The lid closes a quadcopter's battery box, and the user pulls the box out by it. Datum in mm: floor under the craft's middle, nose to −y, z up.
- Box rim: z 36.4, 28 wide, y −23.4 to 29.5, corner radius 1.8, wall 1.1. The two are joined for good.
- Front wall notch: 7.3 wide at its foot, sides opening upward by 3°. The socket in it has its top at z 32.5 and floats by 0.15.
- Cell below: top z 35.3, y −15.2 to 26.8, may swell by 1.
- Craft's roof: underside z 37.6; the box slides in under it from the tail. Behind y 12.5 the roof is open, 17 wide.
- Propellers: 58 discs at (±45, ±45), above z 41.

The user pulls toward the tail with up to 20 N, and may put the box in the wrong way round unless told. Yearly quantity 100,000.

Only 1.2 mm separates rim and roof, so the plate is 0.9 mm thick and runs 0.3 mm below the roof. The handle goes where the roof is open.

- **Material:** ABS, injection moulded and welded to the rim by ultrasound.
- **Handle:** a raised strip, 13 mm wide, ends in a ring behind the box with a hole 7.8 mm wide. It tilts up 18° for the finger. The bar behind the hole is 2.3 mm deep and 1.7 mm thick, so 20 N bends it with about 20 × 10.4 / 8 / (1.7 × 2.3² / 6) = 17 MPa.
- **Mould:** the ring's underside is one ramp from the plate's rear edge, so two halves suffice.
- **Way in:** the front edge is bevelled, 1.2 mm long and 0.45 mm deep, to slip under the roof. A sunk arrow points toward the nose.
- **Location:** lips 0.6 mm deep fit inside the walls with 0.1 mm play. They lie ahead of the cell and behind it, so it can swell.
- **Notch:** a tongue fills it down to 0.15 mm above the socket.

The model, in FreeCAD:

```python
"""Battery lid."""

import FreeCAD as App
import Part
from FreeCAD import Vector
from math import cos, pi, radians, tan

WALL = 1.1  # of the box, and of the lid's lips
DRAFT = 1
SHUT_DRAFT = 3  # edges of slits and notches, where the mould's halves shut on each other
TRAY_DRAFT = 0.6
BAY_FRONT = -23.6
CASE_WALL = WALL
LID_T = 0.9
CASE_HALF = 14
CASE_END = 29.5
DECK_Z = 37.3
CASE_FRONT, LID_Z = BAY_FRONT + 0.2, DECK_Z - LID_T
NOSE_BEVEL = (1.2, 0.45)  # leads the lid in under the craft's roof
LID_LIP_H, LID_LIP_L, LID_PLAY = 0.6, 3, 0.1
RING_D, RING_BORE, RING_T, RING_ROOT, RING_REACH, RING_TILT = 13, 7.8, 1.6, 27, 5.9, 18  # it thickens from RING_T at its tip to the lid's underside
STRIP_FROM, STRIP_H = 13.2, 0.6  # the raised strip that ends in the ring
ARROW_Y, ARROW_W, ARROW_L, ARROW_BAR, ARROW_DEPTH = 24.2, 4, 3.6, 7, 0.4
POWER_W = 7
POWER_H = 4
POWER_Z, POWER_PLAY = 30.5, 0.15  # the socket floats by this to meet the pins


def mirrored(half):
    """The closed outline of which these points are the +x side."""
    return [*half, *[(-x, y) for x, y in reversed(half) if x]]


def flat(points):
    return Part.Face(Part.makePolygon([*points, points[0]]))


def oblong(x0, x1, y0, y1, z, radius=0):
    """The outline of a rectangle at height z."""
    if not radius:
        corners = [(x0, y0), (x1, y0), (x1, y1), (x0, y1), (x0, y0)]
        return Part.makePolygon([Vector(x, y, z) for x, y in corners])
    centres = [
        (x1 - radius, y0 + radius, 270),
        (x1 - radius, y1 - radius, 0),
        (x0 + radius, y1 - radius, 90),
        (x0 + radius, y0 + radius, 180),
    ]
    arcs = [Part.makeCircle(radius, Vector(x, y, z), Vector(0, 0, 1), a, a + 90) for x, y, a in centres]
    edges = []
    for i, arc in enumerate(arcs):
        edges += [Part.makeLine(arcs[i - 1].Vertexes[-1].Point, arc.Vertexes[0].Point), arc]
    return Part.Wire(edges)


def drafted(x0, x1, y0, y1, z0, z1, inset=0, draft=DRAFT, at=None, radius=0):
    """A prism from z0 to z1 that narrows toward z1. At height `at` (or z0) it is the rectangle less the inset."""
    rate, at = tan(radians(draft)) * (1 if z1 > z0 else -1), z0 if at is None else at
    outlines = []
    for z in (z0, z1):
        by = inset + rate * (z - at)
        outlines.append(oblong(x0 + by, x1 - by, y0 + by, y1 - by, z, radius - by if radius else 0))
    return Part.makeLoft(outlines, True, True)


def along_x(points, half):
    """A prism through points y, z."""
    return flat([Vector(-half, y, z) for y, z in points]).extrude(Vector(2 * half, 0, 0))


def socket_notch(inset=0):
    """In the case's front wall, for the neck of the battery's socket."""
    half, seat_z = POWER_W / 2 + POWER_PLAY, POWER_Z - POWER_H / 2 - POWER_PLAY
    return drafted(-half, half, CASE_FRONT - 2, CASE_FRONT + 3, LID_Z + 1, seat_z, inset, SHUT_DRAFT, seat_z)


def ring_top(y):
    return DECK_Z + STRIP_H + (y - RING_ROOT) * tan(radians(RING_TILT))


def ring_underside():
    """y and z, from the lid's rear edge to past the ring's tip."""
    tip = RING_ROOT + (RING_REACH + RING_D / 2) * cos(radians(RING_TILT))
    return [(CASE_END, LID_Z), (2 * tip - CASE_END, 2 * (ring_top(tip) - RING_T) - LID_Z)]


def make_ring():
    tilt, (root, (far, under)) = radians(RING_TILT), ring_underside()
    centre, half = RING_ROOT + RING_REACH * cos(tilt), RING_D / 2
    side_view = [(STRIP_FROM, LID_Z), root, (far, under), (far, ring_top(far)), (RING_ROOT, DECK_Z + STRIP_H), (STRIP_FROM, DECK_Z + STRIP_H)]
    tip = Part.ArcOfEllipse(Part.Ellipse(Vector(0, centre, LID_Z), half, half * cos(tilt)), 0, pi).toShape()
    sides = Part.makePolygon([
        Vector(-half, centre, LID_Z),
        Vector(-half, STRIP_FROM, LID_Z),
        Vector(half, STRIP_FROM, LID_Z),
        Vector(half, centre, LID_Z),
    ])
    top_view = Part.Face(Part.Wire([tip, *sides.Edges])).extrude(Vector(0, 0, 10))
    bore = Part.makeCylinder(RING_BORE / 2, 10, Vector(0, centre, LID_Z))
    bore = bore.cut(Part.makeBox(RING_D, RING_D, 12, Vector(-half, CASE_END - RING_D, LID_Z - 1)))
    return along_x(side_view, RING_D).common(top_view.cut(bore))


def make_lips():
    """Lips locate the lid, ahead of the cell and behind it."""
    inner, z = CASE_WALL + LID_PLAY, LID_Z - LID_LIP_H
    lips = []
    for side in (-1, 1):
        x = side * (CASE_HALF - inner - CASE_WALL / 2)
        lips.append(Part.makeBox(CASE_WALL, LID_LIP_L, LID_LIP_H, Vector(x - CASE_WALL / 2, CASE_FRONT + 2, z)))
        x = side * (POWER_W + 3 * LID_LIP_L) / 2
        lips.append(Part.makeBox(LID_LIP_L, CASE_WALL, LID_LIP_H, Vector(x - LID_LIP_L / 2, CASE_FRONT + inner, z)))
    half, rear = CASE_HALF - inner - 0.6, CASE_END - inner
    outline = oblong(-half, half, rear - CASE_WALL, rear, z, 0.4)
    lips.append(Part.Face(outline).extrude(Vector(0, 0, LID_LIP_H)))
    return lips


def make_battery_lid():
    long, deep = NOSE_BEVEL
    nose = along_x([(CASE_FRONT - long, DECK_Z - 2 * deep), (CASE_FRONT + long, DECK_Z), (CASE_FRONT - long, DECK_Z)], CASE_HALF + 1)
    tongue = drafted(
        -POWER_W, POWER_W, CASE_FRONT + 0.05, CASE_FRONT + CASE_WALL + 0.15,
        LID_Z, POWER_Z + POWER_H / 2 + POWER_PLAY, draft=TRAY_DRAFT,
    ).common(socket_notch(2 * POWER_PLAY))

    lid = drafted(-CASE_HALF, CASE_HALF, CASE_FRONT, CASE_END, LID_Z, DECK_Z, radius=1.8)
    lid = lid.makeChamfer(0.3, [e for e in lid.Edges if e.CenterOfMass.z > DECK_Z - 0.01])
    lid = lid.cut(nose)
    lid = lid.fuse(make_ring()).removeSplitter()
    # the arrow points the way in
    arrow = mirrored([(0, ARROW_Y - ARROW_L - 1), (ARROW_W / 2, ARROW_Y - 0.5), (ARROW_BAR / 2, ARROW_Y - 0.5), (ARROW_BAR / 2, ARROW_Y + 0.7)])
    arrow = flat([Vector(x, y, DECK_Z + STRIP_H) for x, y in arrow])
    lid = lid.cut(arrow.extrude(Vector(0, 0, -ARROW_DEPTH)))
    lid = lid.fuse(tongue)  # closes the notch over the socket
    return lid.multiFuse(make_lips()).removeSplitter()


result = make_battery_lid()
Part.show(result)
```
